- Lies between a taped ring transformer and the steel that clamps it, one pad at each end of the ring. It protects the tape and stops the ring from slipping.
- Datum: the ring's axis and its end face. The face is flat from 94 to 168 mm across; inside that it rounds into a 60 mm bore with a 17 mm radius.
- The steel on both sides follows this rounding to 45 degrees, then runs on as a straight cone towards the axis. On one side it is a square plate wider than the pad, on the other a disc 118 mm across.
- A bolt on the axis clamps the stack with 2 kN.
- The unit hangs on a wall and travels in vans: 490 N acts across the axis, shared by both ends.
- The tape's surface reaches about 100 °C by estimate. The unit should last for years without retightening.
- 6,000 a year.

Bare steel would press its edges into the tape, and a flat washer would protect only the end face. Under the sideways 490 N the ring bears on the cone in its bore, so the pad needs a skirt there too. That shape calls for moulding. EPDM stands 100 °C for long periods and grips both tape and steel.

- **Thickness.** It is 2 mm throughout, so the steel can follow the ring at an even distance.
- **Skirt.** It follows the 17 mm radius to 45 degrees and then runs straight for another 3.9 mm. The steel leaves the ring at that point, so rubber still lies between them beyond the last contact. The hole that remains is about 62 mm across.
- **Outside.** At 124 mm it reaches 3 mm beyond the clamping disc all round, which keeps the disc's rim off the tape.
- **Pressure.** Even if only the flat band under the disc bore the clamp force, it would see 2,000 N / 4,000 mm² = 0.5 MPa, modest for solid rubber.

The same piece, turned over, serves the other end.

CAD program (build123d, mm):

```python
"""Toroid pad. z = 0 is its flat face on the steel; the ring's end face lies at z = 2, and the skirt rises toward +z into the bore."""

import math
from build123d import *

OUTER_WRAP = (30, 101, 109, 17)
PAD_D, PAD_T, PAD_SKIRT = 124, 2, 8  # the skirt lines the rounded mouth of the bore
MOUTH_R = OUTER_WRAP[0] + OUTER_WRAP[3]  # where that mouth meets the toroid's flat face
DISH_FLOOR_R = 6


def folded(points, thickness, radii=()):
    """The section of bent sheet whose middle plane runs through the points; the inside radii are its thickness, if not given."""
    with BuildSketch() as section:
        with BuildLine():
            FilletPolyline(*points, radius=[r + thickness / 2 for r in radii] or 1.5 * thickness)
        trace(line_width=thickness)
    return section.sketch


MITRE = math.tan(math.radians(22.5))


def dish(thickness, rise, radius, off=PAD_T, floor=True):
    """Half the section of a sheet on z = 0 that follows the toroid's mouth, so far off it, to that rise."""
    bend = OUTER_WRAP[3] + off
    foot = MOUTH_R - (bend + thickness / 2) * MITRE
    line = [(0, rise)] * floor + [(foot - abs(rise), rise), (foot, 0), (radius, 0)]
    return folded([(r, z + thickness / 2) for r, z in line], thickness, [DISH_FLOOR_R] * floor + [bend])


def pad_section():
    return dish(PAD_T, PAD_SKIRT, PAD_D / 2, off=0, floor=False)


with BuildPart() as pad:
    revolve(Plane.XZ * pad_section(), Axis.Z)

result = pad.part
```
